In a wafer prealigner, a linear actuator that does not turn opens a claw on the turning chuck through a push rod. This block sits between them: it follows the stroke, but must not turn.

Datum: the actuator's axis, z 0 at the plunger's shoulder with the claw shut; mm.

- Plunger from below: 4 mm shoulder, then a tip 3 mm in diameter and 4 mm long. It pushes up with 20 N, over 3 mm.
- Push rod above, turning at 60 rpm in a 3 x 7 x 3 ball bearing whose top is at z 8.5.
- Light coil spring from below, 12.7 mm outside, bearing at z 0.
- Fixed upright pin, 3 mm, at x -10, up to z 7.5.
- Magnet, 3 x 3 mm, upright, centred on x 14.8, z 1.5. A fixed Hall sensor reads it from x 19.5.

The spindle ends at z 12.5. Clean, dry air; 300 a year.

The rod turns and the actuator does not, so the block holds the outer ring of the small bearing and is kept from turning itself. It carries a magnet for a Hall sensor, which calls for a non-magnetic metal: 6061-T6, milled and anodised.

The bearing is pressed in flush with the top. Below it a 5.5 mm relief, 0.5 mm deep, keeps the inner ring free. The plunger's tip enters a 3.4 mm hole and its shoulder pushes on the rim: 20 / (π/4 x (4² - 3.4²)) = 6 N/mm². Underneath, a 13 mm recess centres the spring; the 16 mm body leaves 1.5 mm of wall round it.

A 3.1 mm slot, open at the end, runs on the fixed pin. Its 0.05 mm of play on each side lets the magnet swing only 0.05 x 14.8 / 10 = 0.07 mm. 

At full stroke the top reaches z 11.5, 1 mm under the spindle.

The model, in CadQuery:

```python
"""Thrust block. Holds the push rod's bearing. The plunger's shoulder lifts it, but it sinks only as far as the claw shuts; z = 0 on that shoulder"""

import cadquery as cq

GRIP_STEP_X = 27
THRUST_W = 16
THRUST_H = 8.5
THRUST_RELIEF = (5.5, 3.5)
THRUST_TAIL, THRUST_ARM_W = 13, 5
GRIP_MAGNET_X, GRIP_MAGNET = 14.8, (3, 3)  # NdFeB N35, 4.7 from its sensor's nose: 14 mT with the claw shut, 8 on a wafer, -14 open
GUIDE_SLOT_W = 3.1
GUIDE_SLOT_X = -9.5
FOLLOWER_SEAT = (13, 1.5)
SMALL_BEARING = (3, 7, 3)  # 683
RING_PRESS = 0.005
GLUE_GAP = 0.1
CLEAR = {1.6: 1.8, 2: 2.4, 2.5: 2.9, 3: 3.4, 4: 4.5, 6: 6.6}

side, arm, low = THRUST_W / 2, THRUST_ARM_W / 2, -FOLLOWER_SEAT[1]
half = [(-THRUST_TAIL, side), (side, side), (side, arm), (GRIP_MAGNET_X + arm, arm)]

cup = (
    cq.Workplane("XY", origin=(0, 0, low))
    .polyline(half + [(x, -y) for x, y in reversed(half)])
    .close()
    .extrude(THRUST_H - low)
    .edges("|Z and (not >X)")
    .fillet(2)
    .edges("|Z and >X")
    .fillet(1)
)

above_arm = (
    cq.Workplane("XY", origin=(side, 0, GRIP_MAGNET[1]))
    .box(GRIP_STEP_X - side, THRUST_W, THRUST_H - GRIP_MAGNET[1], centered=(False, True, False))
)
guide_slot = (
    cq.Workplane("XY", origin=(-THRUST_TAIL, 0, low))
    .slot2D(2 * (THRUST_TAIL + GUIDE_SLOT_X) + GUIDE_SLOT_W, GUIDE_SLOT_W)
    .extrude(THRUST_H - low)
)  # the guide pin keeps the magnet before its sensor
magnet = (
    cq.Workplane("XY", origin=(GRIP_MAGNET_X, 0, 0))
    .circle((GRIP_MAGNET[0] + GLUE_GAP) / 2)
    .extrude(GRIP_MAGNET[1])
)
cup = cup.cut(above_arm).cut(guide_slot).cut(magnet)

cup = (
    cup.faces("<Z")
    .workplane(origin=(0, 0, low))
    .hole(*FOLLOWER_SEAT)
    .faces(">Z")
    .workplane(origin=(0, 0, THRUST_H))
    .cboreHole(CLEAR[3], *THRUST_RELIEF)
    .faces(">Z")
    .workplane(origin=(0, 0, THRUST_H))
    .hole(SMALL_BEARING[1] - RING_PRESS, SMALL_BEARING[2])  # seat for a 683
)

result = cup
```
